On top of a robot figure's steel mast we need a seat for its head and chest shells. Datum is the figure's vertical axis, y rearward, in mm.

The mast is a box tube, 30 wide and 80 deep, wall 1.5, centred at y = -10. It ends 5 mm below the inner face of the chest shell's flat top. Both shells are fixed from above by three M5 screws at (±52, 12) and (0, 62), which reach 5 mm below the shells. Nobody can hold a nut there. Cables for the eyes come up inside the mast at (0, 15), in a grommet for a 20 mm hole.

The chest leaves room out to a radius of 95. Someone may push the head's top with 50 N, 380 mm above the seat. The frame gets painted as a whole. 200 a year.

The gap between mast and shell is 5 mm and the screws reach 5 mm down, so the piece is a flat plate of that thickness. S235 welds to the steel mast, and laser cutting gives the outline and the cable hole in one pass. The three M5 holes are tapped, six turns each, which saves the nuts.

The outline is 128 x 84 mm with 30 mm corners, centred at y = 32. It covers the screws with 12 mm beyond the rear one's centre and 10.3 mm beyond the front ones', at the rounded corners, and stays inside a radius of 86. It lies on the rear part of the mast, where the cables rise through the 20 mm hole.

A push on the head gives 50 x 380 = 19,000 N mm. Over the 50 mm between front and rear screws that is 380 N. The rear screw stands 32 mm behind the mast. Even if only the 30 mm of width over the mast resisted, that is 380 x 32 / (30 x 5² / 6) = 97 MPa, against a yield of 235.

The part in CadQuery (millimetres):

```python
"""Neck plate."""

import cadquery as cq

NECK_SCREWS = [(52, 12), (-52, 12), (0, 62)]
LOOM_D = 20
LOOM_Y = 15
NECK_PLATE, NECK_PLATE_T = (128, 84, 32), 5

width, length, y = NECK_PLATE
thickness = NECK_PLATE_T
drilled = {5: NECK_SCREWS}

part = (
    cq.Workplane("XY")
    .center(0, y)
    .rect(width, length)
    .extrude(thickness)
    .edges("|Z")
    .fillet(30)
)
part = part.cut(
    cq.Workplane("XY").center(0, LOOM_Y).circle(LOOM_D / 2).extrude(thickness)
)
for d, points in drilled.items():
    part = part.cut(
        cq.Workplane("XY").pushPoints(points).circle(d / 2).extrude(thickness)
    )

result = part
```
